In a laser cutter's table, thin upright slats hold the sheet, and this part holds the slats over the rear third of the table. Measure from its front end and its underside. It stands on a cross tube for the first 50 mm and ends against the upright face of another tube at 1090, whose lower edge is 39 up. Fifteen slats, 3.04 thick and 85 high, cross it every 70 mm from 60 to 1040. Their lower edges sit 66 up and their tips 151 up. They must lift out by hand, even when crusted with slag.

Allow 1200 N spread over the free span. Scrap must fall past freely, and the laser beam reaches down between the slats, so stay at least 40 below their tips. We need 800 a year.

This is a beam on edge that also spaces the slats, so a comb cut from 6.35 mm mild steel plate does both jobs. Laser cutting makes the outline and all fifteen slots in one go, and a thin plate on edge hides little of the opening below.

The comb is 1090 long and 101 high, which keeps its top 50 below the tips. Each slot is 35 deep, so its floor carries the slat at the right height. At 3.4 wide it leaves 0.36 play: the slat stands upright but still pulls out.

The weakest section is under a slot, 66 high. With 1200 N over 1040 mm the moment is 1200·1040/8 = 156,000 N mm, and the stress 156,000/(6.35·66²/6) = 34 MPa. That leaves plenty for a plate set down hard. Both ends are plain, for welding to the tubes.

The part in FreeCAD (millimetres):

```python
"""Rear carrier."""

import FreeCAD as App
import Part
from FreeCAD import Vector


def pair(half, middle=0):
    return middle - half, middle + half


PLATE = 6.35
BED_TOP = 724
SIDE_TUBE = (150, 200, 8)
MIDDLE_TUBE = (100, 100, 6)  # the cross tube under the comb's front end
BEAM_UNDER = BED_TOP - SIDE_TUBE[1]
MIDDLE_TOP = BEAM_UNDER + MIDDLE_TUBE[1]  # top of that tube, where the comb stands
FIELD_Y = (480, 3800)  # opening of the table
SLAT_TIP = 775  # the sheet lies here
SLAT_Y = range(530, 3751, 70)
SLAT_H = 85
CARRIER_TOP = 725
CARRIER_SLOT = 3.4
CELL_HALF = 520
CELL_PITCH = 2 * CELL_HALF + MIDDLE_TUBE[0]
CELL_Y = [FIELD_Y[0] + CELL_HALF + k * CELL_PITCH for k in range(3)]  # middles of the table's three openings between cross tubes
MIDDLE_Y = [y + CELL_PITCH / 2 for y in CELL_Y]


def slab(xs, ys, zs):
    return Part.makeBox(xs[1] - xs[0], ys[1] - ys[0], zs[1] - zs[0], Vector(xs[0], ys[0], zs[0]))


start = MIDDLE_Y[1]
end = FIELD_Y[1]

part = slab(pair(PLATE / 2), (0, end - start), (0, CARRIER_TOP - MIDDLE_TOP))
slots = [(y - start, SLAT_TIP - SLAT_H / 2 - MIDDLE_TOP) for y in SLAT_Y if start < y < end]
part = part.cut([slab(pair(PLATE / 2), pair(CARRIER_SLOT / 2, y), pair(SLAT_H / 2, z)) for y, z in slots])

result = part.removeSplitter()
Part.show(result)
```
